- Carries torque along a robot's wrist, from a spur gear at the back to a mitre gear at the front, with a faster 12 mm shaft turning inside it.
- Distances are measured back from the wrist's centre.
- On it, all of 30 mm bore: mitre gear 30 to 50, bearing 50 to 63, spur gear 354 to 372, bearing 372 to 381. Both gears have 8 x 7 x 16 keys.
- In it: needle bearings of 18 mm outside at 32 to 44, and of 16 mm at 70 to 80 and 371.5 to 381.5.
- Thrust washers for the inner shaft run on its two ends, at 31.5 and 382.
- Between 249 and 332 it passes a 38 mm bore that turns separately.
- Torque: 67 N m at peak, reversing.
- 1,500 a year.

The 38 mm bore sets the outside: the shaft is 35 mm along its middle, with 1.5 mm of room all round. Both ends drop to 30 mm, and the steps at 63 and 354 are the shoulders for the front bearing and the spur gear.

It starts as drawn tube with a 14 mm bore, which clears the inner shaft by 1 mm; drilling 350 mm deep would cost more. Only the ends are turned, bored for the needle bearings and ground. The front bore steps from 18 to 16 mm, so both bearings there go in from one end, each to its own shoulder.

The thinnest place that carries the torque is under the front keyseat, where 2 mm remain above the 18 mm bore; the 1.5 mm between that keyseat and the shaft's front end carry hardly any. The torque itself is mild under the keyseat: about 15 MPa in the full ring, and some 35 MPa where 2 mm of its 6 mm wall are left. 42CrMo4 leaves room for the notch. At peak torque the shaft winds up by 0.11° between its gears.

The model, in build123d:

```python
"""A5 hollow shaft, along Z: the wrist's centre is at Z = 0 and the back lies toward -Z."""

from collections import namedtuple
from functools import cache
from build123d import *

LEAD = 0.5
SNUG = 0.01
KEY = {12: (4, 4, 2.5, 1.8), 19: (6, 6, 3.5, 2.8), 30: (8, 7, 4, 3.3), 32: (10, 8, 5, 3.3)}  # DIN 6885: b, h, t1, t2
BEARING = {"6001": (12, 28, 8), "6004": (20, 42, 12), "6006": (30, 55, 13), "61906": (30, 47, 9), "61910": (50, 72, 12),
           "5009": (45, 75, 40), "5010": (50, 80, 40), "HK1210": (12, 16, 10), "HK1212": (12, 18, 12)}
THRUST_WASHER = (12, 24, 1.5)
ALONG = Rot(0, 90, 0)


def broken(profile):
    """The corners of a profile; a third number at a corner is a chamfer."""
    points = []
    for before, here, after in zip(profile[-1:] + profile, profile, profile[1:] + profile[:1]):
        corner = Vector(here[:2])
        ends = [corner + (Vector(p[:2]) - corner).normalized() * here[2] for p in (before, after)] if here[2:] else [corner]
        points += [(p.X, p.Y) for p in ends]
    return points


def turned(profile, angle=360):
    """A profile of (radius, z) revolved about Z."""
    return Solid.revolve(Face(Wire.make_polygon([(r, 0, z) for r, z in broken(profile)])), angle, Axis.Z)


def cut(*shapes):
    add(list(shapes), mode=Mode.SUBTRACT)


def key_place(d, z):
    """Where a key lies in a shaft along Z: on its +X side."""
    return Pos(d / 2 - KEY[d][2], 0, z) * ALONG


@cache
def make_key(d, length):
    with BuildPart() as part:
        with BuildSketch():
            SlotOverall(length, KEY[d][0])
        extrude(amount=KEY[d][1])
    return part.part


Mitre = namedtuple("Mitre", "module teeth face bore front back hub_d land_d key_z key_l")
MITRE = {"large": Mitre(2.5, 28, 12, 30, 30, 50, 48, 38, -41, 16), "small": Mitre(2, 20, 8, 12, 15, 30, 26, 24, -24, 14)}
MITRE["long"] = MITRE["small"]._replace(back=40, land_d=17)
NECK_SEAT_R, SIDE_SEAT_R = ((BEARING[size][0] + SNUG) / 2 for size in ("6006", "6001"))
A5_SHAFT_Z = (-382, -MITRE["small"].back - THRUST_WASHER[2])
NECK_BEARING_Z, FRONT_NEEDLE_Z, NEEDLE_Z = -63, A5_SHAFT_Z[1] - 0.5 - BEARING["HK1212"][2], (A5_SHAFT_Z[0] + 0.5, -80)
FRONT_NEEDLE_SEAT, NEEDLE_SEAT = (BEARING[size][1] - 2 * SNUG for size in ("HK1212", "HK1210"))
REAR_NEEDLE_END = NEEDLE_Z[0] + BEARING["HK1210"][2]
A5_SHAFT = [(NEEDLE_SEAT / 2, A5_SHAFT_Z[0], 0.3), (NECK_SEAT_R, A5_SHAFT_Z[0], LEAD), (NECK_SEAT_R, -354), (17.5, -354), (17.5, NECK_BEARING_Z),
            (NECK_SEAT_R, NECK_BEARING_Z), (NECK_SEAT_R, A5_SHAFT_Z[1], LEAD), (FRONT_NEEDLE_SEAT / 2, A5_SHAFT_Z[1], 0.3), (FRONT_NEEDLE_SEAT / 2, FRONT_NEEDLE_Z),
            (NEEDLE_SEAT / 2, FRONT_NEEDLE_Z, 0.3), (NEEDLE_SEAT / 2, NEEDLE_Z[1]), (7, NEEDLE_Z[1]), (7, REAR_NEEDLE_END), (NEEDLE_SEAT / 2, REAR_NEEDLE_END)]
A5_SHAFT_KEYS = (-363, MITRE["large"].key_z)
blank = turned(A5_SHAFT)
d = 30
places = A5_SHAFT_KEYS
length = MITRE["large"].key_l

with BuildPart() as part:
    add(blank)
    cut(*[key_place(d, z) * make_key(d, length) for z in places])

result = part.part
```
